- Joins a robot's elbow joint to its forearm, and carries four motors.
- Datum: on the forearm's axis, straight above the elbow axis. x forward, y left, z up, in mm.
- Elbow axis: level, at z = -225. Reducer face at y = 140 (pilot 312, 24 M12 on 352); motor face at y = 10 (pilot 114.3, 4 M12 on 200). The motor's gear must run true to the reducer.
- Forearm: flange at x = 305, spigot 150, 12 M12 on 196.
- Three wrist motors face forward at x = 140: flange 130 square, pilot 110, 4 M8 on 145. Their pinions drive gears on the forearm's axis at 96 mm centres, in grease.
- The elbow reducer fills the space below left of the forearm's axis.
- Elbow stops: two buffers on the lower arm, 45 across and 20 high, at y = 166 and 228 from the elbow axis, meet lugs on this part. The forearm travels from 70 degrees down to 160 up, counted from square to the lower arm, and the buffers meet 2 degrees past each end. The drive's peak with the load's weight presses a lug with 120 kN.
- Also carried: a hose retractor on top (2 M8 at z = 145), a valve plate on the right (3 M8 pillars at y = -128) and a cable saddle on the left (2 M6 at y = 134).
- Load: 7.0 kN m at the elbow, 20 at the drive's peak.
- Every kilogram here also loads the shoulder, which has 6% to spare.
- 600 a year.

With so little torque left at the shoulder, this part has to be light. It is sand cast in A356, heat-treated to T6, and milled from five sides, all but the underside.

- The wrist motors sit at 45, 135 and 225 degrees round the forearm's axis. The fourth quarter belongs to the elbow reducer. At 96 mm centres the 130 mm flanges stand 5.8 mm apart, so three motors fit on one faced plane.
- A gearbox room behind the forearm flange encloses all three gear pairs, with a grease nipple and an outlet.
- Below it a drum 390 mm across takes the elbow reducer, and the motor enters from the other side. Both pilots are cut in one set-up, so the input gear runs true.
- The chin in front of the drum, below the gearbox, is cored hollow, which saves weight and keeps the walls even for casting.
- Threads in the cast aluminium are long: 23 to 28 mm for M12.

CAD program (CadQuery, mm):

```python
"""Elbow housing."""

import math
import cadquery as cq

# the x direction and the normal of a workplane
FRONT, BACK = ((0, 0, -1), (1, 0, 0)), ((0, 0, 1), (-1, 0, 0))
LEFT, RIGHT = ((1, 0, 0), (0, 1, 0)), ((1, 0, 0), (0, -1, 0))


def plane(way, x, y, z):
    return cq.Workplane(cq.Plane((x, y, z), *way))


ELBOW_RISE = 225
TRAVEL = dict(J3=(-70, 160))  # J3 with J2's travel: 366 against the level
EDGE = 0.5  # lead-in chamfer
PITCH = {3: 0.5, 4: 0.7, 5: 0.8, 6: 1, 8: 1.25, 10: 1.5, 12: 1.75, 16: 2, 20: 2.5, 24: 3}
TAP_DRILL = {3: 2.5, 4: 3.3, 5: 4.2, 6: 5, 8: 6.8, 10: 8.5, 12: 10.2, 16: 14, 20: 17.5, 24: 21}
MARK_W, MARK_LENGTH, MARK_DEPTH = 6, 20, 3  # mastering notches, one in each link of a joint: a gauge blade enters both at zero
MAIN = dict(pilot=114.3, circle=200, screw=12)
SMALL = dict(pilot=110, circle=145, screw=8)
MOTOR_PILOT = 5
R3 = dict(pilot=312, spigot=60, circle=352, screw=12)
WRIST_MODULE = 2
J4_PINION = dict(teeth=30, length=110)
J5_PINION = dict(teeth=36, length=70)
J6_PINION = dict(teeth=42, length=64)
J4_WHEEL = dict(teeth=66)
STOP_LEAD = 2
ELBOW_FACE = 140
J3_STOP_FACES = (-85, -114)
J3_BUFFER = (45, 20, 8)
J3_REDUCER = plane(LEFT, 0, ELBOW_FACE, -ELBOW_RISE)
J3_MOTOR_AT = plane(RIGHT, 0, 10, -ELBOW_RISE)
GEARBOX_REAR, GEARBOX_FRONT, GEARBOX_BORE = 140, 305, 150
WRIST_CENTRES = WRIST_MODULE * (J4_WHEEL["teeth"] + J4_PINION["teeth"]) / 2
WRIST_MOTOR_AT = [
    plane(BACK, GEARBOX_REAR, WRIST_CENTRES * math.cos(math.radians(a)), WRIST_CENTRES * math.sin(math.radians(a)))
    for a in (225, 135, 45)
]  # J4, J5, J6
ELBOW_COVER_AT, ELBOW_COVER = plane(FRONT, 256, 14, -232), (150, 140, 22)
VALVE_POSTS = plane(RIGHT, 0, -128, 0).pushPoints([(206, -232), (206, -280), (238, -70)])
ELBOW_NIPPLES = plane(RIGHT, 0, -136, 0).pushPoints([(200, 60), (200, -60)])
J3_OUTLET = J3_MOTOR_AT.pushPoints([(-102, 0)])
ELBOW_HOLES = plane(LEFT, 0, 138, 0).pushPoints([(158, -45), (158, -85)])  # for the user's brackets
ROOT_AT = plane(FRONT, GEARBOX_FRONT, 0, 0)
ROOT_D = 226
ROOT_SPIGOT = 8
ELBOW_SADDLE = plane(LEFT, 250, 134, 50).transformed(rotate=(0, 0, -140))
RETRACTOR_AT = (-55, -40, 200)
RETRACTOR_H = 110
RETRACTOR_FLOOR = RETRACTOR_AT[2] - RETRACTOR_H / 2
RETRACTOR_SEAT = cq.Workplane("XY", origin=(0, 0, RETRACTOR_FLOOR)).pushPoints([(168, -70), (168, 10)])
ELBOW_POSTS = plane(RIGHT, 206, -122, -190)


def outline(points):
    """A sketch from corners (x, y) or (x, y, radius)."""
    turning = sum(p[0] * q[1] - q[0] * p[1] for p, q in zip(points, points[1:] + points[:1]))
    corners = [p[:2] for p in points][:: 1 if turning > 0 else -1]
    sketch = cq.Sketch().polygon([*corners, corners[0]])
    for x, y, radius in (p for p in points if len(p) == 3):
        sketch = sketch.reset().vertices(cq.NearestToPointSelector((x, y, 0))).fillet(radius)
    return sketch.reset()


def rounded(w, h, radius):
    return cq.Sketch().rect(w, h).vertices().fillet(radius).reset()


def spin(at, points):
    """Revolves a half section (r, z) about the normal, at each point of the workplane."""
    body = cq.Workplane("XZ").placeSketch(outline(points)).revolve(360, (0, 0, 0), (0, 1, 0)).val()
    return at.eachpoint(lambda place: body.moved(place), True)


def boss(at, d, height, draft=0):
    """A round that ends at the place, and widens by its draft toward its root."""
    root = d / 2 + height * math.tan(math.radians(draft))
    return spin(at, [(0, 0), (d / 2, 0), (root, -height), (0, -height)])


def pad(at, w, h, radius, height, draft=2):
    """The same with an oblong face."""
    more = height * math.tan(math.radians(draft))
    return (
        at.workplane(offset=-height)
        .placeSketch(rounded(w + 2 * more, h + 2 * more, radius + more))
        .extrude(height, taper=draft)
    )


def flow(at, rows):
    """A smooth body along z through rows (z, x0, x1, y0, y1, corner radius)."""
    wires = []
    for z, x0, x1, y0, y1, r in rows:
        section = rounded(x1 - x0, y1 - y0, r).faces().val()
        wires.append(section.outerWire().moved(cq.Location(((x0 + x1) / 2, (y0 + y1) / 2, z))))
    return at.newObject([cq.Solid.makeLoft(wires).moved(at.plane.location)])


def seat(at, d, depth):
    """A bore with a lead-in at its mouth."""
    return spin(at, [(0, 0), (d / 2 + EDGE, 0), (d / 2, -EDGE), (d / 2, -depth), (0, -depth)])


def tap(at, size, depth, drilled=None):
    """Blind threads; the drill goes three pitches further."""
    drilled = drilled or depth + 3 * PITCH[size]
    drill = TAP_DRILL[size]
    return spin(at, [(0, 0), (size / 2, 0), (size / 2, -depth), (drill / 2, -depth), (drill / 2, -drilled), (0, -drilled)])


ELBOW_LUG = [(200, 0, 3), (252, 0, 3), (246, 30, 20), (215, 80, 6), (175, 80, 3)]  # from J3 outward, and back from the buffer
GEARBOX = [(162, 268, 40), (190, 268, 52), (220, 264, 76), (250, 254, 98), (280, 238, 112), (GEARBOX_FRONT, ROOT_D + 4, 113)]  # x, across, corner radius
GEARBOX_ROOM = [(163, 230, 24), (200, 228, 42), (240, 214, 66), (268, 196, 84)]
ELBOW_CHIN = [(-392, 70, 150, 52, 112, 28), (-374, 62, 204, 0, 119, 46), (-344, 100, 234, -54, 120, 52), (-300, 128, 248, -92, 121, 52), (-240, 143, 251, -112, 123, 48),
              (-170, 146, 252, -121, 123, 46), (-100, 147, 258, -125, 124, 44), (-40, 148, 262, -122, 121, 44)]
CHIN_ROOM = [(-340, 140, 206, -24, 98, 26), (-300, 160, 226, -66, 100, 28), (-240, 172, 230, -90, 101, 26), (-190, 172, 231, -97, 101, 26), (-140, 172, 232, -100, 101, 26)]

gearbox_rear = plane(FRONT, GEARBOX_REAR, 0, 0)
housing = (
    flow(plane(FRONT, 0, 0, 0), [(x, -w / 2, w / 2, -w / 2, w / 2, r) for x, w, r in GEARBOX])
    .union(gearbox_rear.placeSketch(rounded(276, 276, 40)).extrude(26))
    # only the motors' three quarters are faced
    .cut(gearbox_rear.placeSketch(outline([(2, 3), (202, 3), (202, 145), (-28, 145), (2, 110)])).extrude(4))
)
housing = housing.union(flow(cq.Workplane("XY"), ELBOW_CHIN))

# the drum for J3, and its web
drum = spin(
    plane(LEFT, 0, 0, -ELBOW_RISE),
    [(0, 10), (140, 10), (176, 30, 36), (181, 94, 14), (194, 106, 6), (195, ELBOW_FACE), (0, ELBOW_FACE)],
)
web = (
    plane(RIGHT, 0, 118, 0)
    .placeSketch(outline([(-10, -60), (90, -44, 90), (150, 4), (200, 4), (200, -150), (-10, -150)]))
    .extrude(92)
    .faces("|Y")
    .edges()
    .fillet(16)
)
housing = housing.union(drum.union(web))

# the cover's pad, with its seam filleted
housing = (
    housing.union(pad(ELBOW_COVER_AT, *ELBOW_COVER, 14, 6))
    .edges(cq.selectors.BoxSelector((235, -65, -315), (255, 95, -145), boundingbox=True))
    .fillet(3)
)

housing = housing.union(boss(VALVE_POSTS, 26, 30, 10))
housing = housing.union(pad(plane(LEFT, -24, ELBOW_FACE - 3, -ELBOW_RISE - 196), 52, 40, 8, 36))
for face, end, way in zip(J3_STOP_FACES, TRAVEL["J3"], (1, -1)):
    lug = (
        plane(RIGHT, 0, 184, -ELBOW_RISE)
        .transformed(rotate=(0, 0, -(end - way * STOP_LEAD - face)))
        .placeSketch(outline([(r, way * (J3_BUFFER[1] + back), edge) for r, back, edge in ELBOW_LUG]))
        .extrude(72 if way > 0 else 40)
    )
    housing = housing.union(lug)
housing = (
    housing.union(
        plane(RIGHT, 0, 146, 0)
        .placeSketch(outline([(43, -28, 3), (45.5, -5, 3), (150, -5), (150, -92), (119, -62, 20)]))
        .extrude(46)
    )  # the upper lug's root
    .union(boss(ELBOW_SADDLE, 80, 34, 8))
    .union(boss(ELBOW_NIPPLES, 24, 12, 8))
    .union(boss(ELBOW_POSTS, 22, 14, 8))
    .union(pad(cq.Workplane("XY", origin=(170, -30, RETRACTOR_FLOOR)), 36, 116, 10, 16))
)

# cored rooms
housing = housing.cut(
    spin(J3_REDUCER, [(0, 0), (R3["pilot"] / 2 - 4, 0), (R3["pilot"] / 2 - 6, -98, 6), (53, -98), (52, -130), (0, -130)])
)
housing = housing.cut(boss(ROOT_AT, GEARBOX_BORE - 6, GEARBOX_FRONT - GEARBOX_REAR - 18, -0.5))
for motor_at, pinion in zip(WRIST_MOTOR_AT, (J4_PINION, J5_PINION, J6_PINION)):
    housing = housing.cut(boss(motor_at, WRIST_MODULE * (pinion["teeth"] + 2) + 10, max(pinion["length"], 72) + 5, -0.5))
housing = (
    housing.cut(flow(plane(FRONT, 0, 0, 0), [(x, -w / 2, w / 2, -w / 2, w / 2, r) for x, w, r in GEARBOX_ROOM]))
    .cut(ELBOW_COVER_AT.placeSketch(rounded(ELBOW_COVER[0] - 40, ELBOW_COVER[1] - 44, 24)).extrude(-34))
    .cut(flow(cq.Workplane("XY"), CHIN_ROOM))
    .cut(
        plane(RIGHT, 0, 98, 0)
        .placeSketch(outline([(58, -130), (112, -170), (150, -140, 12), (142, -34, 12), (58, -76, 12)]))
        .extrude(50)
    )
)

# seats
housing = (
    housing.cut(seat(J3_REDUCER, R3["pilot"], R3["spigot"] + 2))
    .cut(seat(J3_MOTOR_AT, MAIN["pilot"], MOTOR_PILOT + 2))
    .cut(seat(ROOT_AT, GEARBOX_BORE, ROOT_SPIGOT + 2))
)
for motor_at in WRIST_MOTOR_AT:
    housing = housing.cut(seat(motor_at, SMALL["pilot"], MOTOR_PILOT + 2))

# threads
housing = (
    housing.cut(tap(J3_REDUCER.polarArray(R3["circle"] / 2, 7.5, 360, 24), R3["screw"], 26))
    .cut(tap(ROOT_AT.polarArray(196 / 2, 0, 360, 12), 12, 28))
    .cut(tap(J3_MOTOR_AT.polarArray(MAIN["circle"] / 2, 45, 360, 4), MAIN["screw"], 23))
)
for motor_at in WRIST_MOTOR_AT:
    housing = housing.cut(tap(motor_at.polarArray(SMALL["circle"] / 2, 45, 360, 4), SMALL["screw"], 16))
housing = (
    housing.cut(tap(RETRACTOR_SEAT, 8, 14))
    .cut(tap(ELBOW_COVER_AT.rarray(124, 114, 2, 2), 6, 13))
    .cut(tap(ELBOW_SADDLE.pushPoints([(-27, 0), (27, 0)]), 6, 13))
    .cut(tap(ELBOW_POSTS, 6, 13))
    .cut(tap(ELBOW_HOLES, 8, 10))
    .cut(tap(VALVE_POSTS, 8, 14))
    .cut(tap(ELBOW_NIPPLES, 6, 10, 32))
    .cut(tap(J3_OUTLET, 12, 19, 34))
)

# mastering notch
housing = housing.cut(J3_REDUCER.pushPoints([(-196, 0)]).slot2D(MARK_LENGTH, MARK_W).extrude(-MARK_DEPTH))

result = housing
```
